This plate closes a bench robot's base from below and carries about 3.3 kg of electrics. From the base's centre, x right and y rearward, the walls leave x ±288 and y −258 to 198. M4 threads in the frame above lie at x ±65 and ±195, y −203 and 133; 46 mm feet stand on the same lines at x ±263 and stay on when the plate comes off, and so does a 48.4 mm square plate, 3 mm thick, that is centred on each foot and lies level with this one. M3 screws from below hold supplies at (125 and 175, −135 and 15), (−142, −147.5 and −92.5), (−142, −32.5 and 22.5) and (±27.5, −140). M3 screws from above hold motor drivers at x −81, 67, 221 and 257, y −99 and 9, and a relay at (−256, −107 and 17). Six pressed standoffs stand at x ±49, y −97, −18 and 61, and four M4 earth studs at x −270, −250, −230 and −210, y 50. Cooling air enters near the front. 300 a year.

A flat plate with many holes suits laser cutting, and a change of supply then costs no tool. I choose 3 mm S235: it takes M3 threads with six turns, so drivers and relay screw in from above without nuts, and it holds pressed standoffs and studs. Zinc plating keeps it conductive for the earth connections.

The outline is 575 × 455 mm, with 0.5 mm of play to each wall. A notch in the side edge at each foot reaches 25 mm from the foot's centre, so the 46 mm foot clears by 2 mm and its square plate by 0.8 mm, and the tray drops past both. The square plates must be fitted: the frame's flange covers most of each notch from above, but without them a gap 12 mm wide stays open along the side wall and lets a fingertip in towards the electrics.

Air comes in through 24 slots near the front edge, each 4 mm wide and 32 long. Together they open about 3,000 mm², while the narrow width keeps larger objects out. The supplies have their threads in their own undersides, so they get plain clearance holes. That means they can only be unscrewed from below.

The part in CadQuery (millimetres):

```python
"""Bottom tray. Carries the electrics, and comes off past the feet"""

import cadquery as cq


def both(half, middle=0):
    return (middle - half, middle + half)


def row(count, pitch, middle=0):
    return tuple(middle + pitch * (k - (count - 1) / 2) for k in range(count))


def grid(xs, ys):
    """Every point that the given x and y values make."""
    return [(x, y) for x in xs for y in ys]


def around(middle, points):
    """The points, moved to lie about middle."""
    return [(middle[0] + x, middle[1] + y) for x, y in points]


CLEARANCE = {2.5: 2.9, 3: 3.4, 4: 4.5, 5: 5.5, 6: 6.6, 8: 9}
BASE_HALF = 310
SIDE_T = 22
SIDE_REAR = 198
INNER_HALF = BASE_HALF - SIDE_T
PANEL_LIP = -258
FOOT_X = 263
FOOT_REACH = 168
FOOT_D = 46
FOOT_GAP = FOOT_D / 2 + 2
FRAME_Y = -35
TRAY_T = 3
TRAY_SCREW_X = row(4, 130)
TRAY_EARTHS = grid(row(4, 20, -240), [50])
SUPPLIES = {"Motor supply": ((150, -60), (115, 215, 30)), "Logic supply": ((-142, -120), (97, 99, 30)),
            "Presenter supply": ((-142, -5), (82, 99, 30)), "Screwdriver supply": ((0, -140), (145, 60, 36))}
DRIVER_X, DRIVER_Y, DRIVER_SCREWS = (*both(74), *both(18, 246)), -45, grid([-7], both(54))
RELAY_AT = (-256, -45)
RELAY_SCREWS = grid([0], both(62))
BOARD_AT = (0, -18)
BOARD_HOLES = grid(both(49), row(3, 79))


def supply_screws(name):
    w, l, _ = SUPPLIES[name][1]
    if l > 200:
        return grid(both(25), both(75))
    return grid([0], both(27.5)) if l > w else grid(both(27.5), [0])


supply_points = [p for name, (middle, _) in SUPPLIES.items() for p in around(middle, supply_screws(name))]
driver_points = [p for x in DRIVER_X for p in around((x, DRIVER_Y), DRIVER_SCREWS)]

result = (
    cq.Workplane("XY")
    .moveTo(0, (PANEL_LIP + SIDE_REAR) / 2)
    .rect(2 * INNER_HALF - 1, SIDE_REAR - PANEL_LIP - 1)
    .extrude(-TRAY_T)
    .edges("|Z")
    .fillet(2)
    # Gaps for the feet
    .pushPoints(grid(both(FOOT_X), both(FOOT_REACH, FRAME_Y)))
    .rect(2 * FOOT_GAP, 2 * FOOT_GAP)
    .cutThruAll()
    # Tray screws and earths
    .pushPoints(grid(TRAY_SCREW_X, both(FOOT_REACH, FRAME_Y)))
    .hole(CLEARANCE[4])
    .pushPoints(TRAY_EARTHS)
    .hole(4)
    # Screws for the electrics
    .pushPoints(supply_points)
    .hole(CLEARANCE[3])
    .pushPoints(driver_points + around(RELAY_AT, RELAY_SCREWS))
    .hole(3)
    .pushPoints(around(BOARD_AT, BOARD_HOLES))
    .hole(4.2)
    # Vents
    .pushPoints(grid(row(24, 16), [-235]))
    .slot2D(28 + 4, 4, 90)
    .cutThruAll()
)
```
